- A ball screw nut ships without its screw. This part fills the nut so that no ball drops out, then hands the nut over to the screw.
- Nut: 46 long. Its 3.5 mm balls leave a clear 17.2 circle, and its wipers leave 17.5.
- Screw: root 17.2. Its end is a plain 15 mm journal, up to 50 long. The part is held against the thread, over the journal, while the nut is turned across.
- Two stop clips of 1.5 mm wire, one beyond each end of the nut, pushed on sideways. Their jaws spring to 15.8 inside and reach 117 degrees to each side of the clip's loop. They sit 56.8 apart.
- The nut may slide a little between the clips but must not push them off.
- Kept by the customer for later removal of the nut.
- 5,000 a year.

It must slide through the 17.2 circle that the balls leave, yet keep them in the nut, so its outside is 17. It is turned from 6061-T6 bar, which is light and doesn't rust in a customer's drawer.

- The bore is 15.1 and 60 deep, so it takes the whole journal with 10 mm to spare and leaves a 0.95 wall.
- The other end stays closed. At 66 long, the far clip's groove lies beyond the drill point, in solid metal.
- The clip grooves are 1.6 wide with a 15.9 floor, so the jaws grip by 0.05 a side. At 0.55 deep, the groove near the open end still has 0.4 of wall; half a wire's depth, 0.75, would leave 0.2.
- The grooves are milled, not turned, and run out where the jaws end.
- Chamfers of 0.4 on both outer edges lead it under balls and wipers.

The part in FreeCAD (millimetres):

```python
"""Transport sleeve."""

from math import cos, radians, sin, tan
import FreeCAD as App
import Part
from FreeCAD import Vector

SLEEVE_D, SLEEVE_L, SLEEVE_FRONT, SLEEVE_EDGE = 17, 66, 26.5, 0.4
SLEEVE_BORE, SLEEVE_DEPTH, DRILL_POINT = 15.1, 60, 140  # passes over a screw end 15
JAW_END = 117
FRONT_CLIP_Z, FRONT_CLIP_ANGLE, REAR_CLIP_Z, REAR_CLIP_ANGLE = 24.8, 13, -32, 10
GROOVE_D, GROOVE_W, GROOVE_CUTTER = 15.9, 1.6, 8  # a groove under each clip, which runs out where its jaws end
SLEEVE = App.Placement(Vector(0, 0, SLEEVE_FRONT - SLEEVE_L), App.Rotation())
CLIPS = [App.Placement(Vector(0, 0, FRONT_CLIP_Z), App.Rotation(Vector(0, 0, 1), FRONT_CLIP_ANGLE)),
         App.Placement(Vector(0, 0, REAR_CLIP_Z), App.Rotation(Vector(0, 0, 1), REAR_CLIP_ANGLE))]


def polar(radius, angle):
    return Vector(radius * cos(radians(angle)), radius * sin(radians(angle)), -GROOVE_W / 2)


tip = SLEEVE_DEPTH + SLEEVE_BORE / 2 / tan(radians(DRILL_POINT / 2))
section = [(SLEEVE_BORE / 2, 0), (SLEEVE_D / 2 - SLEEVE_EDGE, 0), (SLEEVE_D / 2, SLEEVE_EDGE),
           (SLEEVE_D / 2, SLEEVE_L - SLEEVE_EDGE), (SLEEVE_D / 2 - SLEEVE_EDGE, SLEEVE_L), (0, SLEEVE_L),
           (0, tip), (SLEEVE_BORE / 2, SLEEVE_DEPTH)]
points = [Vector(-r, 0, z) for r, z in section]
sleeve = Part.Face(Part.makePolygon(points + points[:1])).revolve(Vector(0, 0, 0), Vector(0, 0, 1), 360)

inner = GROOVE_D / 2
middle = inner + GROOVE_CUTTER / 2
outer = inner + GROOVE_CUTTER
# the round ends of the slot reach past the ends of its arc
end = polar(middle, JAW_END) + Vector(-sin(radians(JAW_END)), cos(radians(JAW_END)), 0) * (GROOVE_CUTTER / 2)
start = Vector(end.x, -end.y, end.z)
slot = Part.Wire([
    Part.Arc(polar(outer, -JAW_END), polar(outer, 0), polar(outer, JAW_END)).toShape(),
    Part.Arc(polar(outer, JAW_END), end, polar(inner, JAW_END)).toShape(),
    Part.Arc(polar(inner, JAW_END), polar(inner, 0), polar(inner, -JAW_END)).toShape(),
    Part.Arc(polar(inner, -JAW_END), start, polar(outer, -JAW_END)).toShape(),
])
groove = Part.Face(slot).extrude(Vector(0, 0, GROOVE_W))
for clip in CLIPS:
    sleeve = sleeve.cut(groove.transformed((SLEEVE.inverse() * clip).toMatrix()))

result = sleeve
Part.show(result)
```
